The motor of a small servo drives this wheel, which takes its torque to a pinion on the same axis. All heights are from the floor of the recess it runs in.

- Recess: radius 3.6, in aluminium. A bush stands 0.15 out of its floor and the gear runs 0.03 above that.
- Above: another wheel sweeps over at 1.18.
- Motor pinion: brass, 8 teeth, module 0.3, 20°, profile shift +0.5, at -0.3 to 1.4; centres 4.5; step 2.75:1.
- Own pinion: case-hardening steel, still soft when the two are joined, with a plain seat 1.91 across and 0.7 long under its teeth. The joint must never slip.
- Torque 10 mN m at stall, up to 9,090 rpm, greased.
- 6,000 wheels a year.

2.75 times 8 gives 22 teeth. A profile shift of -0.5 balances the pinion's +0.5 and keeps the 4.5 centres. The tips come to 6.9 across, 0.15 clear of the recess all round.

The width is 0.7, the length of the pinion's seat. It runs from 0.18 to 0.88 and leaves 0.3 under the wheel above. The tooth load is 10/3.3 = 3 N, so about 45 MPa at the roots; width is not critical.

The steel is 16MnCr5, like the pinion, so that the two can be welded and then case-hardened as one. The blank is turned, reamed to 1.9 and hobbed. It presses onto the seat by 0.01, helped by a 0.1 chamfer on the side that meets the pinion's teeth, and a laser weld round the other end locks it. That end faces the bush with only 0.03 of play, so the weld is ground flush after hardening.

CAD program (build123d, mm):

```python
"""First wheel. Its underside is at z = 0, which is 0.18 above the recess's floor; the pinion's teeth are on the upper side."""

import math
from build123d import *

EDGE_BREAK = 0.1
MODULE = 0.3
PRESSURE, SHIFT, BACKLASH = 20, 0.5, 0.007  # the backlash comes off each gear at the hob, and allows for its growth in hardening
WHEEL_TEETH, WHEEL_SHIFT = {1: 22, 2: 26, 3: 25, 4: 26}, -SHIFT
WHEEL_W = {1: 0.7, 2: 0.6, 3: 0.8, 4: 1.8}
PINION_TEETH = {1: 8, 2: 9, 3: 8, 4: 10}
PINION_TIP_D = {8: 3.2, 9: 3.5, 10: 3.8}  # topped, to leave a land on the tips
SEAT_D = {8: 1.9, 9: 2.2, 10: 2.5}


def involute(angle):
    return math.tan(angle) - angle


def polar(radius, angle, origin=(0, 0)):
    return origin[0] + radius * math.cos(angle), origin[1] + radius * math.sin(angle)


def tip_radius(teeth, shift):
    return PINION_TIP_D[teeth] / 2 if teeth in PINION_TIP_D else MODULE * (teeth / 2 + 1 + shift)


def root_radius(teeth, shift):
    return MODULE * (teeth / 2 - 1.25 + shift)


def half_tooth(teeth, shift, radius):
    """Half the angle that a tooth spans at that radius."""
    alpha = math.radians(PRESSURE)
    base = MODULE * teeth / 2 * math.cos(alpha)
    return (math.pi / 2 + 2 * shift * math.tan(alpha) - BACKLASH / MODULE) / teeth + involute(alpha) - involute(math.acos(min(1, base / radius)))


def gear_outline(teeth, shift):
    """Involute spur teeth, the first one on +x."""
    root, tip = root_radius(teeth, shift), tip_radius(teeth, shift)
    foot = max(root, MODULE * teeth / 2 * math.cos(math.radians(PRESSURE)))
    radii = [foot + (tip - foot) * share for share in (0, 0.1, 0.3, 0.6, 1)]
    left, right = ([polar(r, side * half_tooth(teeth, shift, r)) for r in radii] for side in (1, -1))
    with BuildSketch(mode=Mode.PRIVATE) as tooth:
        with BuildLine():
            Spline(*right)
            ThreePointArc(right[-1], (tip, 0), left[-1])
            Spline(*left)
            Polyline(left[0], (0, 0), right[0])
        make_face()
    with BuildSketch(mode=Mode.PRIVATE) as outline:
        Circle(root)
        with PolarLocations(0, teeth):
            add(tooth.sketch)
    return outline.sketch


def pocket(places, diameter, start, end, lead_in=0.0):
    """Flat-bottomed round holes from height start to height end, with a chamfered mouth."""
    r, way = diameter / 2, math.copysign(1, end - start)
    mouth = [(r + lead_in, start), (r, start + way * lead_in)] if lead_in else [(r, start)]
    turned(places, [(0, start), *mouth, (r, end), (0, end)], Mode.SUBTRACT)


def turned(places, profile, mode=Mode.ADD):
    """Revolves a half section of (radius, height) points about an upright axis at each place."""
    for x, y in places:
        with BuildSketch(Plane(origin=(x, y, 0), x_dir=(1, 0, 0), z_dir=(0, -1, 0)), mode=Mode.PRIVATE) as section:
            Polygon(*profile, align=None)
        revolve(section.sketch, Axis((x, y, 0), (0, 0, 1)), mode=mode)


n = 1

with BuildPart() as wheel:
    extrude(gear_outline(WHEEL_TEETH[n], WHEEL_SHIFT), WHEEL_W[n])
    pocket([(0, 0)], SEAT_D[PINION_TEETH[n]], WHEEL_W[n], 0, EDGE_BREAK)

result = wheel.part
```
